Left half of a toy dinosaur's tail, which balances a 10 g head and stores a spare claw; 200,000 a year. From the hip axle, x runs back and y up. The case's rear wall runs from (9.7, −4.3) to (12.3, 21.3). Square to it stand two plugs, 1.8 mm thick and 4.3 long, at y 3.5 and 12.2, and two spring latches, 0.9 thick, at −0.7 and 17.4, whose 0.35 mm barbs face each other and catch 4.3 from the wall; their tips reach 5.9. All reach 1.8 mm left of the middle plane. The right half brings 2 mm pegs at (20, 3.5), (39.3, 13.5) and (50.7, 41.8), the last 1.3 long, the others 2.6. The claw, 9.1 mm to each side, has 2.6 mm trunnions at (28.1, 13.6) reaching 10.6. Its 2 mm thick link has a 4.4 mm ring round the first peg. The leg passes 14.8 out. Hands pull the tail off for other figures.

This half is a shell of red ABS, injection moulded and parted at the seam, so that the whole inside draws one way. It curves up and back to a blunt tip about 53 mm behind the axle, which puts its weight far out. The wall is 1.9 mm for the same reason. With the claw inside, the closed tail should come to about 9 g; that is to be weighed.

At its widest it is about 14 mm from the middle plane, just inside the leg.

Slots at the front take the case's plugs with 0.1 mm of play across them. Beside each latch runs a rib that its barb catches behind, and a firm, straight pull frees it.

The pegs enter six-sided holes with three crush ribs each, which hold the halves together without glue. The first two holes stand in bosses about 4 mm across, and the first boss also carries the link's ring. A 2.8 mm pocket in its own boss, ending 10.8 mm out, takes the trunnion.

The model, in FreeCAD:

```python
"""Left tail."""

import math
import FreeCAD as App
import Part
from FreeCAD import Vector

WALL = 1.4
RIB = 1.2
DRAFT, FINE_DRAFT = 1, 0.6  # on walls; on posts, bosses and bores
PLAY = 0.2  # across a moulded pivot
SHAFT_PLAY = 0.1  # across the case's plugs
LEAD_IN = 0.3
CRUSH = 0.14
CRUSH_RIB_W = 0.3
PEG_D, PEG_L, PEG_BOSS_D = 2, 2.6, 4.2  # pegs that close the shells
BARB = 0.35
CASE_TOP = 22.7
CHEST_BOTTOM = -5.3
CASE = [(4.3, -9.6), (9.7, -4.3), (12.3, 21.3), (10.8, CASE_TOP), (-11.4, CASE_TOP), (-23, 18.3), (-23, CHEST_BOTTOM), (-18.8, CHEST_BOTTOM), (-13.5, -9.6)]
TAIL_PRONGS, PRONG_W, PRONG_Z, PRONG_L = (3.5, 12.2), 1.8, 1.8, 4.3  # plugs for the tail
TAIL_LATCHES = ((-0.7, 1), (17.4, -1))
LATCH_T = 0.9
TAIL_ROOT = [((7, -5.2), (9, 23.4), 10.6, 13.8, 11.2), ((16.5, -5.6), (17, 23.4), 11, 14, 11.2), ((26.4, -2.6), (24, 23.6), 10.8, 13.6, 10.9), ((33.8, 4.3), (31, 24.4), 10, 12.6, 10.3)]
TAIL_END = [TAIL_ROOT[-1], ((41, 10.6), (35.2, 27.1), 8.6, 10.9, 9), ((47.1, 18.6), (39.8, 31.2), 7, 8.8, 7.4), ((51, 28), (44, 36.4), 5.2, 6.6, 5.6), ((52.8, 37.6), (47.4, 41.4), 3.7, 4.7, 4.1), ((53.3, 43.8), (49.9, 45.2), 2.9, 3.6, 3.2)]
TAIL_CREASE, TAIL_WALL = 0.42, 1.9  # the thicker wall balances the head
TAIL_FRONT = [(0, -10), (9.2, -10), (12.25, 20), (17, 26), (17, 30), (0, 30)]
TAIL_GROOVE = [(32.6, 2), (35.2, 4.1), (33.8, 5.3), (35.7, 15.4, 12), (34.4, 20.6, 8), (30.4, 26.4), (29.9, 26), (33.8, 20.4, 8), (35.1, 15.4, 12)]  # its rear wall meets the belly square, with no feather edge
SCOOP_AT, SCOOP = (11.2, 12), [(3.9, 0), (4.3, 8), (6.8, 15)]  # radius, z
TAIL_SLOTS = [((8, 18.5, 19.4, 28), 7), ((18, 27, 21, 28), 2.8)]  # x0, x1, y0, y1; half width
TAIL_FRAMES, TAIL_FRAME = [((35, 26.9), 37), ((27.4, -2), 212)], (4.6, 1.7, 0.8)  # on back and belly: place and angle; long, half wide, high
DIMPLES, DIMPLE_D = [((12.9, 1.5), 12.3), ((16.3, 20.4), 11.5)], 1
LINK_RING = (20, 3.5)
TAIL_PEGS = [LINK_RING, (39.3, 13.5), (50.7, 41.8)]
PINCER_AT, PINCER_ANGLE = (18, 21), 25
PINCER_RIM = [(0, -10), (12, -12), (20, -10), (31, -2.9)]
PINCER_PLAN = [(0, 9.2), (12, 8.6, 30), (24, 5.4, 60), (31, 3.3, 1)]
TRUNNION_X, TRUNNION_D, TRUNNION_Y = 6, 2.6, 10.6


def polar(length, angle, start=(0, 0)):
    return (start[0] + length * math.cos(math.radians(angle)), start[1] + length * math.sin(math.radians(angle)))


def bearing(a, b):
    return math.degrees(math.atan2(b[1] - a[1], b[0] - a[0]))


def turned(points, angle, to=(0, 0)):
    """The outline turned about its origin, which then goes to another place."""
    return [(*polar(math.hypot(*p[:2]), bearing((0, 0), p) + angle, to), *p[2:]) for p in points]


def oblong(x0, x1, y0, y1, radius=0):
    return [(x0, y0, radius), (x1, y0, radius), (x1, y1, radius), (x0, y1, radius)]


def outline(points, z=0, inset=0):
    """A wire with rounded corners at height z, set in by one amount, or by one for each side."""
    count = len(points)
    insets = inset if isinstance(inset, list) else [inset] * count
    spots = [Vector(p[0], p[1], z) for p in points]
    ways = [(spots[(k + 1) % count] - spots[k]).normalize() for k in range(count)]
    sines = [ways[k - 1].cross(ways[k]).z for k in range(count)]
    spots = [spots[k] + (ways[k] * insets[k - 1] - ways[k - 1] * insets[k]) * (1 / sines[k]) for k in range(count)]
    halves = [math.atan2(abs(sines[k]), ways[k - 1].dot(ways[k])) / 2 for k in range(count)]
    radii = [max(p[2] - insets[k] * math.copysign(1, sines[k]), 0.2) if p[2:] and p[2] else 0 for k, p in enumerate(points)]
    runs = [r * math.tan(h) for r, h in zip(radii, halves)]
    fits = [min(1, 0.97 * (spots[(k + 1) % count] - spots[k]).Length / (runs[k] + runs[(k + 1) % count] or 1e-9)) for k in range(count)]
    runs = [runs[k] * min(fits[k - 1], fits[k]) for k in range(count)]
    edges = []
    for k in range(count):
        start, end, after = spots[k] - ways[k - 1] * runs[k], spots[k] + ways[k] * runs[k], (k + 1) % count
        if runs[k]:
            middle = spots[k] + (ways[k] - ways[k - 1]).normalize() * (runs[k] * math.tan(halves[k] / 2))
            edges.append(Part.Arc(start, middle, end).toShape())
        edges.append(Part.LineSegment(end, spots[after] - ways[after - 1] * runs[after]).toShape())
    return Part.Wire(edges)


def lean(height, draft=DRAFT):
    return abs(height) * math.tan(math.radians(draft))


def pad(points, z0, z1, draft=DRAFT, inset=0):
    """An extrusion that narrows from z0 to z1 by its draft."""
    if not draft:
        return Part.Face(outline(points, z0, inset)).extrude(Vector(0, 0, z1 - z0))
    return Part.makeLoft([outline(points, z0, inset), outline(points, z1, inset + lean(z1 - z0, draft))], True, True)


def boss(at, d, z0, z1, draft=0):
    """The same for a round boss, pin or hole."""
    if not draft:
        return Part.makeCylinder(d / 2, z1 - z0, Vector(*at, z0))
    return Part.makeCone(d / 2, d / 2 - lean(z1 - z0, draft), z1 - z0, Vector(*at, z0))


def countersink(at, d, z, size=LEAD_IN):
    """The lead-in of a round mouth at z, for a hole that runs up."""
    return Part.makeCone(d / 2 + size, (d - CRUSH) / 2, size + CRUSH / 2, Vector(*at, z))


def hexagon(flats):
    return [polar(flats / math.sqrt(3), angle) for angle in range(0, 360, 60)]


def ribbed(points, sides=(0, 2, 4), play=0.02):
    """A socket for a pin of this outline, with crush ribs on some of its sides."""
    socket = []
    for k, (a, b) in enumerate(zip(points, points[1:] + points[:1])):
        half = math.dist(a[:2], b[:2]) / 2
        rib = [(half - CRUSH_RIB_W / 2, -play), (half - 0.04, CRUSH / 2), (half + 0.04, CRUSH / 2), (half + CRUSH_RIB_W / 2, -play)]
        socket += turned([(-play * math.tan(math.pi / len(points)), -play)] + rib * (k in sides), bearing(a, b), a[:2])
    return socket


def rear_wall(y):
    (x0, y0), (x1, y1) = CASE[1:3]
    return x0 + (x1 - x0) * (y - y0) / (y1 - y0)


def on_rear(points, y, way=1):
    """An outline whose x stands square on the case's rear wall."""
    return turned([(u, way * v, *r) for u, v, *r in points][::way], bearing(*CASE[1:3]) - 90, (rear_wall(y), y))


def prong(y, more=0):
    return on_rear(oblong(-1, PRONG_L + more, -PRONG_W / 2, PRONG_W / 2, 0.3), y)


def latch_slot(y, way):
    return on_rear(oblong(-1, PRONG_L - 1.5, -LATCH_T / 2 - BARB - PLAY, LATCH_T / 2 + 0.02), y, way)


def tail_section(rows, k, inset=0, ahead=0):
    """Half a section: a sloping belly facet, the crease, the flank and a flat top. It runs on 1 mm past the seam."""
    belly, top, w_belly, w_crease, w_top = rows[k]
    before, after, height, way = rows[max(k - 1, 0)], rows[min(k + 1, len(rows) - 1)], math.dist(belly, top), bearing(belly, top)
    skew = [abs(math.sin(math.radians(way - bearing(before[i], after[i])))) for i in (0, 1)] if rows[k] is not TAIL_END[0] else (0.8, 0.9)
    past = 0 if inset > 0.5 else 1  # the outer walls keep their slope past the seam
    points = [(height + lean(past, 1.5), -1), (height - lean(w_top, 1.5), w_top, 1.6), (TAIL_CREASE * height, w_crease, 4), (lean(w_belly, 2), w_belly, 2), (-lean(past, 2), -1)]
    section = outline(points, ahead, [inset / skew[1], inset, inset, inset / skew[0], 0])
    section.Placement = App.Placement(Vector(*belly, 0), App.Rotation(way, 0, 90))
    return section


def scoop(more=0):
    rings = [(SCOOP[0][0] - 0.1, -2)] + SCOOP[1:]
    x, y = SCOOP_AT
    points = [Vector(x, y, rings[0][1])] + [Vector(x + r + more, y, z) for r, z in rings] + [Vector(x, y, rings[-1][1])]
    profile = Part.Face(Part.makePolygon(points + points[:1]))
    return profile.revolve(Vector(x, y, 0), Vector(0, 0, 1), 360)


def tail_form(inset=0):
    hollow = inset > 0.5
    form = Part.makeLoft([tail_section(TAIL_ROOT, k, inset) for k in range(len(TAIL_ROOT))], True, False, False, 8)
    form = form.fuse(Part.makeLoft([tail_section(TAIL_END, k, inset) for k in range(len(TAIL_END) - hollow)], True, False, False, 8))
    if not inset:  # the blunt tip
        form = form.fuse(Part.makeLoft([tail_section(TAIL_END, len(TAIL_END) - 1, by, ahead) for by, ahead in ((0, 0), (0.2, 0.7), (0.49, 1.1))], True, True))
    form = form.cut(pad(TAIL_FRONT, -2, 16, draft=-DRAFT, inset=0.035 - min(inset, WALL)))
    return form.cut(scoop(min(inset, WALL)))


def in_pincer(x, z):
    """A point of the pincer jaw, in the case's frame."""
    return turned([(x, z)], PINCER_ANGLE, PINCER_AT)[0]


TRUNNION = (TRUNNION_X, PINCER_RIM[0][1] + (PINCER_RIM[1][1] - PINCER_RIM[0][1]) * TRUNNION_X / PINCER_RIM[1][0])


def tail_frame(at, angle, inset=0):
    length, _, height = TAIL_FRAME
    return turned(oblong(inset - length / 2, length / 2 - inset, -1 - 2 * inset, height + 2 * inset), angle, at)


outside, skin, inside = tail_form(), tail_form(0.3), tail_form(TAIL_WALL)

groove = pad(TAIL_GROOVE, -0.5, 16, draft=0).cut(skin)

room = inside
for at in TAIL_PEGS[:2]:
    room = room.cut(boss(at, PEG_BOSS_D - 0.1, -2, 15, draft=-FINE_DRAFT))
room = room.cut(boss(in_pincer(*TRUNNION), TRUNNION_D + 2.4, PINCER_PLAN[0][1] - 0.1, 15, draft=-DRAFT))
for y, way in TAIL_LATCHES:  # the barbs catch behind these ribs
    room = room.cut(pad(on_rear(oblong(0, PRONG_L - 0.05, LATCH_T / 2 + 0.06, LATCH_T / 2 + RIB), y, way), -2, 15, draft=-FINE_DRAFT))

half = outside.cut(groove)
for frame in TAIL_FRAMES:
    half = half.fuse(pad(tail_frame(*frame), -0.5, TAIL_FRAME[1], draft=0))
half = half.cut(Part.makeBox(80, 80, 5, Vector(0, -20, -5)))  # flat at the seam
for frame in TAIL_FRAMES:
    half = half.cut(pad(tail_frame(*frame, 1), -0.5, TAIL_FRAME[1] - 0.9, draft=0))
half = half.cut(room)
for box, z in TAIL_SLOTS:
    half = half.cut(pad(oblong(*box), 0, z))
for y in TAIL_PRONGS:
    half = half.cut(pad(prong(y, WALL), 0, PRONG_Z + SHAFT_PLAY / 2, draft=0, inset=-SHAFT_PLAY / 2))
for y, way in TAIL_LATCHES:
    half = half.cut(pad(latch_slot(y, way), 0, PRONG_Z + PLAY / 2, draft=0))
for at, z in DIMPLES:
    half = half.cut(boss(at, DIMPLE_D, z - 0.3, 15))
half = half.cut(boss(in_pincer(*TRUNNION), TRUNNION_D + PLAY, 0, TRUNNION_Y + 0.2))
half = half.cut(countersink(in_pincer(*TRUNNION), TRUNNION_D + PLAY, PINCER_PLAN[0][1] - 0.1))
for at, length in zip(TAIL_PEGS, (PEG_L, PEG_L, PEG_L / 2)):  # ribbed holes for the right half's pegs
    half = half.cut(pad(ribbed(turned(hexagon(PEG_D), 0, at)), 0, length + 0.3, draft=0))
    half = half.cut(countersink(at, PEG_D, 0))

result = half
Part.show(result)
```
